In a small drone a lithium pouch cell, 17 × 28 mm, lies 1.15 mm below the soldered underside of a circuit board, and this piece keeps solder points from ever reaching the foil. Measured from the cell's centre, ribs stand 8.9 mm to each side and walls 14.3 mm to each end, all touching the board, and a 1.5 mm foam cushion that needs 1 mm when squeezed shares the gap. The board has 0.15 mm of play each way on its locating pins. Assemblers fit 200,000 a year by hand before the board goes in.

The job is electrical separation plus resistance to a sharp solder tail, in 0.15 mm of height. PET film does both at that thickness, and a self-adhesive one stays on the board while the board is turned over and fitted. A liquid coating would leave solder peaks thinly covered.

I make it 16.8 × 27.6 mm, which leaves 0.5 mm to the ribs and end walls all round. The board's play takes 0.15 mm of that, and the film is laid in a nest that places it within 0.3 mm. A film of 17.4 × 28.4 mm would overhang a centred pouch by 0.2 mm all round, but would have only 0.2 mm to spare at each side and 0.1 mm at each end; laid by hand, it could land on a wall or rib and hold the board up by 0.15 mm. Mine stops short of a centred pouch by 0.1 mm at each side and 0.2 mm at each end, and the pouch can slide 0.4 mm sideways and 0.3 mm endways, so an edge of the foil faces bare board. I therefore ask the board's designer to keep the solder over the cell within 16 × 26.8 mm, which the film covers even when it lies 0.3 mm off, with no solder or bare copper from there out to the ribs and walls; the power switch's two peg holes lie in that strip at one side, and must be unplated. The corners have a 0.5 mm radius, which makes them less likely to lift. A plain outline without holes is cut from the roll in one stroke.

CAD program (build123d, mm):

```python
"""Insulating film."""

from build123d import *

CELL_L = 28
FILM_SIZE, FILM_CORNER = (16.8, CELL_L - 0.4, 0.15), 0.5  # 0.5 clear of the ribs and walls all round; the board's solder over the cell keeps 0.4 inside its edge

with BuildPart() as film:
    with BuildSketch():
        RectangleRounded(*FILM_SIZE[:2], FILM_CORNER)
    extrude(amount=FILM_SIZE[2])

result = film.part
```
